Between the gear and the main bearing of a robot's elbow-sized joint, a fixed part must carry the bearing's inner race over the turning gear cup, under tilting moments of 150 Nm at rest and up to 300 Nm in a hard stop; 400 a year. Heights run from the gear ring's front face: the ring is 85 mm across and 10 mm thick, has a 68 mm centring rim 2 mm high, and is held with this part by sixteen M4 × 25 screws on a 75 mm circle that must enter the housing behind it by 5.5 mm. The 64 mm cup ends at 24, the crossed roller bearing (60 × 90 × 13) spans 29 to 42 inside a turning ring of 92.5 mm bore with a nut of 82 mm bore from 24 to 29, and a clamp ring with eighteen M3 screws on a 54 mm circle holds the race, with a heel that reaches 1.5 mm into its bore; a 43 mm hub turns in the middle and must not leak grease.

The part is a bell over the cup with a nose for the bearing. Its skirt is 86.5 mm outside, 3 mm clear of the turning ring, and narrows to 80 mm to pass the nut. A 65 mm shoulder, 1 mm proud, touches only the inner race.

The nose ends at 40.35, 0.15 mm short of the clamp ring's heel. The ring therefore presses on the race before it lands on the nose. A gland in the nose holds an O-ring against the hub.

At 300 Nm the worst M4 screw sees 4 × 300 / (16 × 0.075) = 1.0 kN, and the worst M3 screw 1.2 kN. Both are below their preload.

The M4 heads sit in deep counterbores, 9.5 mm above the gear ring, so 25 mm screws reach the housing. These leave only 0.75 mm to the cup's room, the thinnest wall here. 7075-T6 suits the threads and the thin sections. All but the holes is round, so the part is turned from bar, then drilled and tapped.

The model, in CadQuery:

```python
"""Bearing carrier 25. The gear ring's front face is at z = 2, so heights here are 2 more than in the brief."""

import math
import cadquery as cq

GEAR_SCREWS = 16
CAM_W = 7
CROSS_W = 13
SPIGOT_L = 1.5
CLAMP_GAP = 0.15
RACE_NUT_T = 5
PITCH = {3: 0.5, 4: 0.7, 5: 0.8, 6: 1, 8: 1.25, 16: 1.5, 20: 1}
CLEARANCE = {3: 3.4, 4: 4.5, 5: 5.5, 6: 6.6, 8: 9}
HEAD = {3: 5.5, 4: 7, 5: 8.5, 6: 10, 8: 13}

# z runs along the axis, from the seam toward the driven link.
gear_d, gear_w, cup_d, gear_l = 85, 10, 64, 24  # circular spline's diameter and width, cup's diameter, its length beyond the circular spline
gear_screw = (4, 75, 25)  # thread, pitch circle, length
gear_z = -8
cross_bore = 60
clamp_screws = 18

cross_d, hub_d = cross_bore + 30, cross_bore - 17
cup_z = gear_z + gear_w + gear_l
cross_z = cup_z + RACE_NUT_T
clamp_z = cross_z + CROSS_W
nose_z = clamp_z - SPIGOT_L - CLAMP_GAP


def chamfered(profile):
    """(radius, z) corners of a profile of (diameter, z) or (diameter, z, chamfer)."""
    points = [cq.Vector(p[0] / 2, p[1]) for p in profile]
    result = []
    for k, (corner, given) in enumerate(zip(points, profile)):
        neighbours = (points[k - 1], points[(k + 1) % len(points)])
        result += [corner + (n - corner).normalized() * given[2] for n in neighbours] if len(given) > 2 else [corner]
    return [(p.x, p.y) for p in result]


def turned(profile):
    return cq.Workplane("XZ").polyline(chamfered(profile)).close().revolve(360, (0, 0), (0, 1))


HUB_GLAND = (1.75, 2.4)


def bearing_carrier_profile():
    """It covers the gear. Its nose carries the crossed roller bearing's inner race, and the seal round the sensor's hub."""
    back, top, nose, outside = gear_z + gear_w, cross_z - 1, cross_bore - 0.01, gear_d + 1.5
    step, bore, gland, gland_z = cross_d - 10, hub_d + 0.6, hub_d + 2 * HUB_GLAND[0], nose_z - HUB_GLAND[1]
    return [(outside, back, 0.3), (outside, cup_z - 1, 0.3), (step, cup_z - 1), (step, top, 0.3), (cross_bore + 5, top), (cross_bore + 5, cross_z),
            (nose, cross_z), (nose, nose_z, 0.5), (gland, nose_z, 0.3), (gland, gland_z), (bore, gland_z), (bore, cup_z + 0.5),
            (cup_d + 2, cup_z + 0.5), (cup_d + 2, back + 2.5), (cup_d + 4, back + 2.5), (cup_d + 4, back, 0.3)]


def tapped_hole(d, depth):
    """Cutter for a blind tapped hole, with its mouth at z = 0."""
    drill_d, drill_depth = d - PITCH[d], depth + 2 * PITCH[d]
    tip = drill_depth + drill_d / 2 / math.tan(math.radians(70))
    return turned([(0, 0.5), (d, 0.5), (d, -depth), (drill_d, -depth), (drill_d, -drill_depth), (0, -tip)]).val()


thread, pcd, length = gear_screw
top, seat = cross_z - 1, gear_z - thread - 1.5 + length
clamp_hole = tapped_hole(3, 7.3)

result = (
    turned(bearing_carrier_profile())
    # gear screws
    .copyWorkplane(cq.Workplane("XY", origin=(0, 0, top)))
    .polarArray(pcd / 2, 0, 360, GEAR_SCREWS)
    .cboreHole(CLEARANCE[thread], HEAD[thread] + 0.5, top - seat, top - gear_z - gear_w)
    # clamp screws
    .copyWorkplane(cq.Workplane("XY", origin=(0, 0, nose_z)))
    .polarArray((cross_bore - 6) / 2, 0, 360, clamp_screws)
    .cutEach(lambda loc: clamp_hole.moved(loc), useLocalCoords=True)
)
```
